We need 6,000 pivot sleeves a year, four for each leg press. Each one is the hub of a swinging steel arm and is welded into it.

Datum is the sleeve's middle. It turns between two plates whose inner faces are 67 mm to either side. A flanged bronze bush goes into each end: 24 mm outside, 20 long in all, with a flange 28 in diameter and 2 thick that runs against the plate. Leave about 0.4 mm of play at each side. The two bushes share one straight axle, so they must be in line.

Three sleeves cross round arm tubes of 50 or 60 mm. The fourth is held only by two 8 mm plates with their inner faces 60 mm apart. The holes in the arms will be cut to suit. The most loaded bush carries an estimated 4.3 kN in a press, and about 11 kN if the arm's end stop takes the whole push. The arms are coated after welding.

Length follows from the gap: 2 × (67 − 2 − 0.4) = 129.2 mm. The bore is 24 mm for the bushes.

I choose 33.7 mm outside, a standard tube size. It leaves a wall of 4.85 mm, which keeps the hub stiff where only two plates hold it. The end faces also back the whole 28 mm flange.

The material is S235, because the sleeve is welded. It is sawn from thick tube and faced to length. Welding pulls the bore out of true, so the bush seats are reamed in line afterwards and masked from the powder. A 0.5 mm chamfer at each mouth leads the bushes in.

The part in CadQuery (millimetres):

```python
"""Pivot sleeve. It stands on z = 0, so the brief's datum, its middle, is at z = 64.6."""

import cadquery as cq

CHEEK_Y = 67
HUB_D = 33.7
LEAD_IN = 0.5  # chamfer at the sleeve's two mouths
HUB_BORE = 24
BUSH_FLANGE = 2
END_PLAY = 0.4
HUB_L = 2 * (CHEEK_Y - BUSH_FLANGE - END_PLAY)


def tube(d, bore, length):
    return cq.Workplane("XY").circle(d / 2).circle(bore / 2).extrude(length)


sleeve = (
    tube(HUB_D, HUB_BORE, HUB_L)
    .edges(cq.selectors.RadiusNthSelector(0))
    .chamfer(LEAD_IN)
)

result = sleeve
```
